- The moving wall of a clamp that squeezes a row of cartons up to 1.1 m long.
- Datum: x from the middle, z from the tool face above.
- Two cylinder rods pull at x = ±315, z = −240, 2.3 kN together; their 22 mm necks must float.
- Guide brackets on the carton side: M8 at x = ±480 ±35, z = −258, −297, −318.
- Rubber facing, 1,240 x 214 mm, centred at z = −491.
- Behind: a rib (M5 at z = −279.5, every 280 mm) and a tie bar (M5 at x = ±315 ±22, z = −210).
- Four shaft hangers, 38 mm wide, at x = ±172 and ±516, M6 at z = −568 and −608; they pass under the plate up to z = −628.
- Cylinder brackets: M6 at x = ±344 ±60, z = −506 ±13. Sensor M18x1 at (0, −545). Hose clamp: M6 at x = ±23, z = −335.
- Nothing hard may touch a carton. 200 a year.

It is a flat part with many holes, so I laser-cut it from 12.7 mm 6061-T6, 1,260 mm long, then drill it in a jig. Aluminium matters because the jaw's weight comes off the payload.

The squeeze bends the plate below its guide brackets. At the upper row of lightening holes, 2.3 kN × 0.133 m over 828 mm of remaining width gives about 14 MPa on average, and more next to the brackets. The thickness also gives the tapped holes enough thread.

The top edge is at z = −241. Two ears rise to −200 only round the rods, for the tie bar. The rod holes are 30 mm, so the 22 mm necks float by 4 mm and the rails alone guide the jaw.

Screws for rib, tie bar, hangers and hose clamp are counterbored from the carton side. Four notches let the hangers pass under the lower edge.

The part in CadQuery (millimetres):

```python
"""Jaw plate."""

import cadquery as cq

CLEARANCE = {5: 5.5, 6: 6.6, 8: 9}  # ISO 273, medium


def row(pitch, count):
    return [(k - (count - 1) / 2) * pitch for k in range(count)]


CLAMP_PITCH = 46
SLOT_PITCH = 40
CROSS_X = 460
PLATE_LENGTH = 1260
PERFORATION_PITCH = 105
SQUEEZE_X, SQUEEZE_Z = 315, -240
ROD_HOLE = 30
JAW_THICK, JAW_TOP, JAW_LOW, JAW_EAR_TOP, JAW_ROWS, JAW_PERFORATION = 12.7, -241, -636, -200, (-358, -466), 36
JAW_NOTCH = (42, 14)  # for each hanger
RIB = (25.4, 9.525)
TIE_Z = -210
TIE_POST = (13, 60)
RIB_Z = TIE_Z - TIE_POST[1] - RIB[1]
RIB_SCREW_X, TIE_SCREW_X = row(280, 5), [side * SQUEEZE_X + x for side in (-1, 1) for x in row(44, 2)]
RAIL_X = CROSS_X + SLOT_PITCH / 2
SADDLE_SCREWS = [(x, z) for x in row(70, 2) for z in (-258, -297, -318)]
FINGER_PITCH = 86
SHAFT_Z = -656
HANGER_X = [k * FINGER_PITCH for k in (-6, -2, 2, 6)]
LEVER_X = [k * FINGER_PITCH for k in (-4, 4)]
HANGER_SCREW_Z = (48, 88)
TRUNNION_Z = -506
TRUNNION_WIDTH = 52
TRUNNION_SCREW_X = TRUNNION_WIDTH / 2 + 0.3 + 34
TRUNNION_SCREWS = [(x + side * TRUNNION_SCREW_X, TRUNNION_Z + z) for x in LEVER_X for side in (-1, 1) for z in row(26, 2)]
TRUNNION_THREAD = 6
SENSOR_AT, SENSOR = (0, -545), (18, 50)
CLAMP_Z = -335

half = [(PLATE_LENGTH / 2, JAW_LOW), (PLATE_LENGTH / 2, JAW_TOP), (SQUEEZE_X + 95, JAW_TOP), (SQUEEZE_X + 45, JAW_EAR_TOP),
        (SQUEEZE_X - 45, JAW_EAR_TOP), (SQUEEZE_X - 45, JAW_TOP)]
plate = (
    cq.Workplane("XZ")
    .polyline(half + [(-x, z) for x, z in half[::-1]])
    .close()
    .extrude(JAW_THICK)
    .edges("|Y and (<X or >X)")
    .fillet(4)
    .edges("|Y")
    .filter(lambda edge: abs(edge.Center().x) < SQUEEZE_X + 100)
    .fillet(8)
)

notches = (
    cq.Workplane("XZ")
    .pushPoints([(x, JAW_LOW) for x in HANGER_X])
    .rect(JAW_NOTCH[0], 2 * JAW_NOTCH[1])
    .extrude(JAW_THICK)
    .edges("|Y")
    .fillet(2)
)
plate = plate.cut(notches)

# x runs the other way on this face; every hole pattern is symmetric about x = 0
plate = (
    plate.faces(">Y")
    .workplane(origin=(0, 0, 0))
    .pushPoints([(x, z) for z in JAW_ROWS for x in row(PERFORATION_PITCH, 12)])
    .hole(JAW_PERFORATION)
    .pushPoints([(side * SQUEEZE_X, SQUEEZE_Z) for side in (-1, 1)])
    .hole(ROD_HOLE)
    # hose clamp
    .pushPoints([(x, CLAMP_Z) for x in row(CLAMP_PITCH, 2)])
    .cboreHole(CLEARANCE[6], 11, 7)
    # rib screws
    .pushPoints([(x, RIB_Z) for x in RIB_SCREW_X] + [(x, TIE_Z) for x in TIE_SCREW_X])
    .cboreHole(CLEARANCE[5], 10, 6)
    # hanger screws
    .pushPoints([(x, SHAFT_Z + z) for x in HANGER_X for z in HANGER_SCREW_Z])
    .cboreHole(CLEARANCE[6], 11, 7)
    # saddle screws
    .pushPoints([(side * RAIL_X + x, z) for side in (-1, 1) for x, z in SADDLE_SCREWS])
    .hole(CLEARANCE[8])
    # trunnion screws
    .pushPoints(TRUNNION_SCREWS)
    .hole(TRUNNION_THREAD)
    # carton sensor
    .pushPoints([SENSOR_AT])
    .hole(SENSOR[0])
)

result = plate
```
